Two starter batteries stand end to end inside the housing of an outdoor generator set. Design what they stand in. It must keep their feet from sliding and carry them between two brackets.

Each battery weighs 24 kg and is at most 175 mm wide and 353 mm long, with its lower edges rounded to 3 mm. Take the middle of the pair, at the height of the brackets' flat tops, as the datum. The brackets are steel, 80 mm wide, and cross below the batteries with their centres 350 mm either side of the datum. An M8 hold-down rod rises from each bracket on the centre line, 368 mm from the datum, with a nut 15 mm across corners on the bracket's top. Keep clear of the nuts.

Expect damp air, and water dripping from the batteries. We build 300 sets a year, with one of these in each.

The batteries need a floor and a low rim, and 300 a year doesn't pay for a press tool. I cut one blank from 2 mm DC01 by laser and fold up four sides.

Inside it measures 177 × 708 mm, so the pair has 2 mm of play each way before paint. A play of 0.5 mm would be too little for folded sheet. At usual tolerances the length can come out 0.8 mm short and the width 0.5 mm, and paint takes about 0.15 mm more, so batteries of the full size might not go in. With 2 mm they still have about 1 mm to spare. The 2 mm inside bends clear the batteries' rounded edges.

The sides do more than locate. Between the brackets the floor spans 620 mm under 0.67 N/mm, which gives 0.67 × 620² / 8 = 32 N m. A flat 2 mm sheet would see about 270 MPa and sag. With sides 35 mm high the section works as a shallow channel, and the stress falls to about 23 MPa.

The corners stay open, which saves welding them and lets water drain. The tray is 712 mm long outside, so it ends 4.5 mm short of the rods' nuts. It is welded to the brackets and needs no holes. The joints need paint after welding.

CAD program (FreeCAD, mm):

```python
"""Battery tray."""

import math

import FreeCAD as App
import Part
from FreeCAD import Vector

Z = Vector(0, 0, 1)

BATTERY = (175, 353, 190)
TRAY_T = 2
TRAY_PLAY = 2  # covers the folding tolerance and the paint


def bend_radius(t):
    return t if t < 6 else 1.5 * t


def flange(start, end, height, t):
    """Folds up the edge from start to end of a flat that lies to its left on z = 0."""
    inward = Z.cross((end - start).normalize())
    radius, root = bend_radius(t), bend_radius(t) + 1.5 * t
    centre = radius + t

    def at(u, v):
        return start + inward * u + Z * v

    def line(p, q):
        return Part.LineSegment(at(*p), at(*q)).toShape()

    def bend(p, q, r):
        middle = centre - r * math.sqrt(0.5)
        return Part.Arc(at(*p), at(middle, middle), at(*q)).toShape()

    section = Part.Wire([
        line((0, height), (0, centre)),
        bend((0, centre), (centre, 0), radius + t),
        line((centre, 0), (root, 0)),
        line((root, 0), (root, t)),
        line((root, t), (centre, t)),
        bend((centre, t), (t, centre), radius),
        line((t, centre), (t, height)),
        line((t, height), (0, height)),
    ])
    return Part.Face(section).extrude(end - start)


def pan(width, length, t, height):
    """A flat with a flange of the given height on each edge and open corners."""
    x, y, root = width / 2, length / 2, bend_radius(t) + 1.5 * t
    flat = Part.makeBox(width - 2 * root, length - 2 * root, t, Vector(root - x, root - y, 0))
    corners = [Vector(-x, -y, 0), Vector(x, -y, 0), Vector(x, y, 0), Vector(-x, y, 0)]
    flanges = []
    for a, b in zip(corners, corners[1:] + corners[:1]):
        back = (b - a).normalize() * root
        flanges.append(flange(a + back, b - back, height, t))
    return flat.multiFuse(flanges).removeSplitter()


tray = pan(BATTERY[0] + 2 * TRAY_T + TRAY_PLAY, 2 * BATTERY[1] + 2 * TRAY_T + TRAY_PLAY, TRAY_T, 35)

result = tray
Part.show(result)
```
